Please design a propeller that drives water towards +z when it turns anticlockwise, seen from the outlet. It must also work well in reverse. Each ROV has two, so we need 50 a year.

It runs in a 78 mm bore. z is measured from the duct's inlet lip. The motor's outer ring turns with it: 37 mm in diameter, closed by a disc whose rear face is at z 43.5, with a 12 mm boss standing on to z 48. The disc has two M3 threads, 11 mm either side of the axis, and four 6 mm flushing holes on a 25 mm circle, at 45° to the threads; keep these open.

A fixed 41 mm hub ends ahead of it at z 11, and a fixed tail cone of the same diameter begins at z 48.5. Its front is hollow: within 31 mm diameter it is free to z 51.5, for screw heads and the shaft's end. Guard rings lie up to z 7.5 and from z 48, the fixed hub's arms up to z 11, and the tail cone's vanes from z 44 at the duct, sloping back to z 48.9 at the cone. The motor gives 0.55 N·m at 3,800 rpm, for about 59 N of thrust. Sea water, with some grit.

Twisted blades on a thin hub, 50 a year, point to powder printing in PA12. It needs no mould and doesn't corrode.

The hub is a cap with a 37.3 mm bore that slides over the motor's ring. It is 41 mm outside, flush with the fixed parts, and runs from z 12 to 47.5, so 1 mm stays free at each end. Two screws through its 4 mm end wall fix it to the disc. Their button heads, 1.65 mm high, reach z 49.15 and turn freely in the tail cone's hollow. Four 6.5 mm holes continue the flushing holes.

Three left-handed blades have a pitch of 85 mm. At 3,800 rpm that is 0.085 · 63.3 = 5.4 m/s, faster than the jet, as it must be to push. The blades are 76 mm across and clear the duct by 1 mm. Their section is a lens with equal round edges, so it works the same in both directions. Thickness falls from about 3 mm at the hub to 1.8 mm at the tip.

CAD program (build123d, mm):

```python
"""Left-hand propeller."""

import math
from build123d import *

CLEAR = {2: 2.4, 2.5: 2.9, 3: 3.4, 4: 4.5, 5: 5.5, 6: 6.6}
EDGE = 0.5  # broken edges and lead-ins
PRINT_PLAY = 0.3  # on the diameter of a printed seat
HUB_D = 41
HUB_END = 47.5
RING_D = 37
DISC_TOP = 43.5
DISC_BOSS_D = 12
FLUSH_CIRCLE = 25
FLUSH_HOLES = 4
FLUSH_D = 6
PROP_D, PROP_PITCH, BLADES, BLADE_Z, PROP_SCREW_R, HUB_START = 76, 85, 3, 27, 11, 12
BLADE_SECTIONS = [(13, 42, 3.6), (19, 42, 3.2), (25, 41, 2.7), (30, 35, 2.3), (34, 27, 2), (39, 13, 1.7)]  # distance from the axis, half angle, thickness
BLADE_EDGE = 0.7  # across the round of leading and trailing edge
SIDES = (-1, 1)


def corner(before, at, after, radius):
    """Start, middle and end of the arc that rounds a corner."""
    a, b = (before - at).normalized(), (after - at).normalized()
    half = math.radians(a.get_angle(b)) / 2
    reach = radius / math.tan(half)
    return at + a * reach, at + (a + b).normalized() * (radius / math.sin(half) - radius), at + b * reach


def outline(points):
    """A face from corners (u, v) or (u, v, radius)."""
    spots = [Vector(*p[:2]) for p in points]
    arcs = [corner(spots[k - 1], spots[k], spots[(k + 1) % len(spots)], p[2]) if len(p) > 2 and p[2] else (spots[k],) for k, p in enumerate(points)]
    with BuildSketch() as face:
        with BuildLine():
            for last, arc in zip(arcs[-1:] + arcs, arcs):
                if (arc[0] - last[-1]).length > 1e-6:
                    Line(last[-1], arc[0])
                if len(arc) == 3:
                    ThreePointArc(*arc)
        make_face()
    return face.sketch


def section(points):
    """The half section (radius, z) of a round piece."""
    return Plane.XZ * outline(points)


def polar(radius, angle):
    return radius * math.cos(math.radians(angle)), radius * math.sin(math.radians(angle))


def circle_of(d, count, start=0):
    return [polar(d / 2, start + 360 * k / count) for k in range(count)]


PROP_SCREWS = [(s * PROP_SCREW_R, 0) for s in SIDES]
FLUSH_SPOTS = circle_of(FLUSH_CIRCLE, FLUSH_HOLES, 180 / FLUSH_HOLES)


def blade_section(x, half_angle, thickness, hand):
    """A foil that works both ways, thickest in the middle and round at its edges; its middle line lies on the screw surface."""
    reach, rise = x * math.tan(math.radians(half_angle)), hand * PROP_PITCH / math.tau

    def on_foil(share, across, along=0):
        y = share * reach
        way = Vector(1, rise * x / (x ** 2 + y ** 2)).normalized()
        half = (BLADE_EDGE + (thickness - BLADE_EDGE) * (1 - share ** 2)) / 2
        return Vector(y, BLADE_Z + rise * math.atan2(y, x)) + (Vector(-way.Y, way.X) * across + way * along) * half

    with BuildSketch(Plane.YZ.offset(x)) as foil:
        with BuildLine():
            for s in SIDES:
                Spline(*[on_foil(s * k / 3, s) for k in range(-3, 4)])
                ThreePointArc(on_foil(s, s), on_foil(s, 0, s), on_foil(s, -s))
        make_face()
    return foil.sketch


hand = -1

hub, bore = HUB_D / 2, (RING_D + PRINT_PLAY) / 2
with BuildPart() as blade:
    loft([blade_section(*sizes, hand) for sizes in BLADE_SECTIONS])
    revolve(Rot(0, 0, 180) * section([(hub - 1, 0), (PROP_D / 2, 0), (PROP_D / 2, HUB_END), (hub - 1, HUB_END)]), Axis.Z, mode=Mode.INTERSECT)
with BuildPart() as screw:
    revolve(Rot(0, 0, 180 / BLADES) * section([(bore + EDGE, HUB_START), (hub, HUB_START), (hub, HUB_END, 1), (DISC_BOSS_D / 2 + 0.2, HUB_END),
                                               (DISC_BOSS_D / 2 + 0.2, DISC_TOP), (bore, DISC_TOP), (bore, HUB_START + EDGE)]), Axis.Z)
    with PolarLocations(0, BLADES):
        add(blade.part)
    for d, holes in ((CLEAR[3], PROP_SCREWS), (FLUSH_D + EDGE, FLUSH_SPOTS)):
        with Locations(*holes):
            Hole(d / 2)

result = screw.part
```
